- The red emergency stop on top of a robotic mower, struck with a flat hand. It also holds the hatch behind it shut, and frees it when pressed.
- Datum: centreline and front edge of its well, on the well's floor. The well is 124 mm wide and runs back under the hatch to x = 42; the floor is 2.5 mm thick.
- Travel: 5 mm down.
- Floor holes at x = 17: 6.9 mm at y = ±50 for guiding, 11 mm at y = ±28.
- Springs of 10 mm outer diameter stand round the guide holes, 12 mm tall at rest, 2.7 N each.
- Sensors below need a 6 x 3 mm magnet over each 11 mm hole, its lower face 8 mm under the datum at rest. They stop the mower once a magnet has sunk 2.1 mm.
- The hatch's front edge is at x = 30, and at x = 38 within 27 mm of the centreline. Its two magnets face down at (35.5, ±46), 8 mm up, and hold on steel discs 8 x 1 mm.
- The surrounding panel lies 15 to 24 mm above the floor. At its front edge the hatch has a finger hood, 32 mm above the floor from x = 38 to 47 and 42 mm wide on top.
- Sun and rain; 30,000 a year.

A hand may land anywhere on it, so the button spans the well, 122 mm wide, and is guided near both ends. It is moulded in red ASA, which keeps its colour outdoors, as a shell with 2 mm walls; the grip's sloping top thins to 1.4 mm at its rear edge.

Two 6.3 mm posts run in the guide holes. They end level with the floor's underside, where a screw and washer set the upper stop. The skirt ends 5 mm above the floor and so sets the lower one. Crossed ribs round each post seat the springs.

Two hollow posts carry the magnets down through the larger holes. With one toward each end, a press at either side is sensed. Two 3 mm ears reach under the hatch, with 1 mm pockets for the steel discs. Pressing the button pulls the discs off the hatch's magnets.

The top follows the panel and rises to a grip about 13 mm proud at its rear, which a hand finds without looking. The hatch's hood, close behind the grip, stands 32 mm above the floor. With a grip of 33 mm, a hand laid flat across both would come to rest on the hood after 1 mm, short of the 2.1 mm that stops the mower. So the grip's top is 37 mm above the floor: 37 - 32 = 5 mm over the hood, which is the whole travel. This makes the mower 2 mm taller, and low branches press the grip more often than a lower one, which stops the mower and can free the hatch. Everything draws vertically, so the mould needs no slides.

CAD program (FreeCAD, mm):

```python
"""Stop button. x runs to the rear; the brief's datum lies at x = 36, z = 212."""

import math
import FreeCAD as App
import Part
from FreeCAD import Vector

THIN = 2.5
DRAFT, LEAST_DRAFT = math.tan(math.radians(1)), math.tan(math.radians(0.6))
GLUE_PLAY = 0.1
ROOF_X, ROOF_Z, ROOF_R, ROOF_CROSS_R = 200, 247, 765, 455
STOP_WELL_Z = 212
CATCHES, CATCH_Z, STRIKER = [(71.5, 46)], 220, (8, 1)  # the hatch's magnets hold on steel discs in the stop button, which lets it go when pressed
STOP = [(37, 61, 22), (65, 61, 2), (65, 35.5, 2), (73, 26.5, 2)]
STOP_SKIRT_Z = 217
STOP_POSTS = [(53, 50)]
STOP_MAGNETS = [(53, 28)]
STOP_SPRING = dict(wire=0.6, outer=10, active_coils=5, free_length=22, fitted_length=12)
STOP_MAGNET_Z = 204
SMALL = (2.9, 9.5, 2.3)


def both(half):
    """A closed outline from its right half, given from nose to tail."""
    return [(x, -y, r) for x, y, r in half] + [(x, y, r) for x, y, r in reversed(half) if y]


def oblong(x0, x1, y0, y1, r=0):
    return [(x0, y0, r), (x1, y0, r), (x1, y1, r), (x0, y1, r)]


def mirrored(points):
    return [(p[0], side * p[1], *p[2:]) for p in points for side in (-1, 1)]


def polygon(points):
    return Part.makePolygon([Vector(*p) for p in points + points[:1]])


def outline(corners, grow=0, z=0):
    """A polygon of corners (x, y, radius) at height z, grown all round."""
    points = [Vector(c[0], c[1], z) for c in corners]
    count = len(points)
    hand = math.copysign(1, sum(points[k - 1].cross(points[k]).z for k in range(count)))
    rounds = []
    for k, corner in enumerate(corners):
        a, b = (points[k] - points[k - 1]).normalize(), (points[(k + 1) % count] - points[k]).normalize()
        turn = math.atan2(a.cross(b).z, a.dot(b))
        tip = points[k] + Vector(a.y + b.y, -a.x - b.x, 0) * (hand * grow / (1 + a.dot(b)))
        radius = max(corner[2] + grow * math.copysign(1, turn * hand), 0.3) if corner[2:] and corner[2] else 0
        leg = radius * math.tan(abs(turn) / 2)
        start, end = tip - a * leg, tip + b * leg
        chord, c = (start + end) * 0.5, math.cos(turn / 2)
        rounds.append((start, chord + (tip - chord) * (c / (1 + c)), end, radius))
    edges = []
    for k, (start, middle, end, radius) in enumerate(rounds):
        if radius:
            edges.append(Part.Arc(start, middle, end).toShape())
        edges.append(Part.LineSegment(end, rounds[(k + 1) % count][0]).toShape())
    return Part.Wire(edges)


def prism(corners, *levels):
    """An outline drawn through levels (z, grown by): draft, chamfers and steps."""
    return Part.makeLoft([outline(corners, grow, z) for z, grow in levels], True, True)


def tapered(corners, z0, z1, grow=0, draft=DRAFT):
    """An outline that has its size at z0 and narrows toward z1."""
    return prism(corners, (z0, grow), (z1, grow - abs(z1 - z0) * draft))


def turned(profile, at=(0, 0)):
    """A profile (radius, z) turned about an upright axis."""
    face = Part.Face(polygon([(at[0] + r, at[1], z) for r, z in profile]))
    return face.revolve(Vector(at[0], at[1], 0), Vector(0, 0, 1), 360)


def peg(at, d, z0, z1, draft=DRAFT):
    """A round that has diameter d at z0 and narrows toward z1."""
    end = d / 2 - abs(z1 - z0) * draft
    return turned([(0, z0), (d / 2, z0), (end, z1), (0, z1)], at)


def bore(at, d, z0, z1):
    return peg(at, d, z0, z1, 0)


def rib(a, b, z0, z1, root=2):
    """A rib from a to b that stands on z0 and thins toward z1."""
    length, angle = math.dist(a, b), math.degrees(math.atan2(b[1] - a[1], b[0] - a[0]))
    shape = tapered(oblong(0, length, -root / 2, root / 2), z0, z1, draft=LEAST_DRAFT)
    shape.Placement = App.Placement(Vector(a[0], a[1], 0), App.Rotation(Vector(0, 0, 1), angle))
    return shape


def roof(depth=0):
    """All that lies more than depth under the top panel's face."""
    top, half, low = ROOF_R - depth, 115, ROOF_R - 130
    edge = ROOF_R - ROOF_CROSS_R + math.sqrt((ROOF_CROSS_R - depth) ** 2 - half**2)
    arc = Part.Arc(Vector(0, -half, edge), Vector(0, 0, top), Vector(0, half, edge)).toShape()
    sides = Part.makePolygon([Vector(0, half, edge), Vector(0, half, low), Vector(0, -half, low), Vector(0, -half, edge)])
    section = Part.Face(Part.Wire([arc] + sides.Edges))
    section.rotate(Vector(0, 0, 0), Vector(0, 1, 0), -30)
    shape = section.revolve(Vector(0, 0, 0), Vector(0, 1, 0), 48)
    shape.translate(Vector(ROOF_X, 0, ROOF_Z - ROOF_R))
    return shape


def pilot(at, screw, face, end):
    """The hole in which a screw cuts its thread, with a lead-in."""
    r, way = screw[2] / 2 + 0.05, math.copysign(1, end - face)
    return turned([(0, face - way), (r + 0.4, face - way), (r + 0.4, face), (r, face + 0.4 * way), (r - abs(end - face) * LEAST_DRAFT, end), (0, end)], at)


def wedge(base, z, top):
    """A pad that rises from a base (front, rear, half width) at z to a sloping top of two rows (x, half width, z)."""
    (x0, h0, z0), (x1, h1, z1) = top
    low = [(base[0], -base[2], z), (base[1], -base[2], z), (base[1], base[2], z), (base[0], base[2], z)]
    return Part.makeLoft([polygon(low), polygon([(x0, -h0, z0), (x1, -h1, z1), (x1, h1, z1), (x0, h0, z0)])], True, True)


def magnet_post(at, end):
    """A hollow post under the roof, with a pocket for a 6 x 3 magnet in its end."""
    return peg(at, 9, end, ROOF_Z, -DRAFT).cut(peg(at, 6.1 + GLUE_PLAY, end - 1, end + 3)).cut(peg(at, 5.2, end, ROOF_Z + 1))


def stop_body(depth):
    """The stop button with its raised grip, less depth. Even when pressed, the grip's top is no lower than the hatch's hood."""
    grip = wedge((34 + depth, 80 - depth, 42 - 1.4 * depth), 224, ((41 + depth / 2, 22 - depth / 2, 236.5 - depth), (70 - depth / 2, 23 - depth / 2, 249 - depth)))
    return tapered(both(STOP), STOP_SKIRT_Z - depth, ROOF_Z + 4, -depth + depth * DRAFT).common(roof(depth - 1).fuse(grip))


def make_stop_button():
    seat, end = STOP_WELL_Z + STOP_SPRING["fitted_length"], STOP_WELL_Z - THIN
    posts = []
    for at in mirrored(STOP_POSTS):
        post = peg(at, 6.3, end, ROOF_Z, -LEAST_DRAFT)
        post = post.fuse(rib((at[0] - 5.5, at[1]), (at[0] + 5.5, at[1]), ROOF_Z, seat, 1.8))
        post = post.fuse(rib((at[0], at[1] - 5.5), (at[0], at[1] + 5.5), ROOF_Z, seat, 1.8)).removeSplitter()
        posts.append(post.cut(pilot(at, SMALL, end, end + 17)))
    posts += [magnet_post(at, STOP_MAGNET_Z) for at in mirrored(STOP_MAGNETS)]
    room = stop_body(1).fuse(Part.makeBox(18, 108, STOP_SKIRT_Z + 1 - 190, Vector(44, -54, 190))).removeSplitter()

    button = stop_body(0).cut(stop_body(2))
    for post in posts:
        button = button.fuse(post.common(room))
    button = button.removeSplitter()
    for x, y in mirrored(CATCHES):  # ears that reach under the hatch
        ear = tapered([(STOP[1][0] - 1.5, y - 5.5), (x + 5.5, y - 5.5, 5), (x + 5.5, y + 5.5, 5), (STOP[1][0] - 1.5, y + 5.5)], STOP_SKIRT_Z, CATCH_Z)
        button = button.fuse(ear).removeSplitter()
        button = button.cut(bore((x, y), STRIKER[0] + GLUE_PLAY, CATCH_Z - STRIKER[1], CATCH_Z + 1))
    return button


result = make_stop_button()
Part.show(result)
```
